Each side of a 9.7 kg drone stands on a single leg, which joins a skid to a bracket under the arm. 120 are needed a year.

All distances run up the leg from the skid's axis:
- The leg leans inward by 8.5° from vertical.
- Lower end: a tee with a 13.2 mm bore, from 8 to 40 mm. An M3 bolt crosses it fore and aft at 26 mm.
- Upper end: a bracket socket with a 13.1 mm bore, from 360 to 396 mm. An M3 bolt crosses it fore and aft at 374 mm.
- A hard landing puts 600 N on the skid, straight up.
- It must come through without a permanent bend, and weigh as little as possible.

The lean decides this part. At the mouth of the upper socket the landing force acts 360 × sin 8.5° = 53 mm off the leg's axis, so the moment there is 600 × 53 = 32 N m while the leg is straight.

Both bores suit a 13 mm tube. With a 1 mm wall its section modulus is 105 mm³, which gives 304 MPa in bending and 16 MPa from the thrust along it. But the leg doesn't stay straight. Nothing holds the skid sideways, and the thrust of 593 N is 64% of the 930 N at which this tube, held at its top alone, buckles. The skid would move out by about 76 mm, so the lever would grow to 129 mm, the moment to 77 N m and the bending stress to about 740 MPa. 7075-T6 yields at about 500 MPa: with that wall the leg would stay bent after a hard landing.

The wall is therefore 2 mm thick. The same sum then gives 50 N m and, with the thrust, about 310 MPa. 7075-T6 holds that, with room for the give of the arm above; 6061, at about 275, would stay bent. The tube weighs about 75 g, against 41 g with a 1 mm wall.

The leg bends sideways and the bolts cross it fore and aft. Their 3.4 mm holes therefore lie at mid-height of the bending section, where that stress is near zero, and both are inside the fittings.

A piece 388 mm long fills both seats. It is sawn from stock tube, cross-drilled and anodised black, with no end fittings of its own.

CAD program (build123d, mm):

```python
"""Leg."""

from build123d import *

M3_HOLE = 3.4
LEG_D = 13
LEG_WALL = 2  # with 1 mm the leg would bow, and stay bent after a hard landing
LEG_FROM, LEG_TO = 8, 396  # along the leg, from the skid's axis
LEG_BOLTS = (26, 374)


def tube(diameter, wall, start, end):
    with BuildPart() as part:
        with BuildSketch(Plane.XY.offset(start)):
            Circle(diameter / 2)
            Circle(diameter / 2 - wall, mode=Mode.SUBTRACT)
        extrude(amount=end - start)
    return part.part


with BuildPart() as leg:
    add(tube(LEG_D, LEG_WALL, LEG_FROM, LEG_TO))
    with Locations(*[Location((0, 0, z), (90, 0, 0)) for z in LEG_BOLTS]):
        Hole(M3_HOLE / 2)

result = leg.part
```
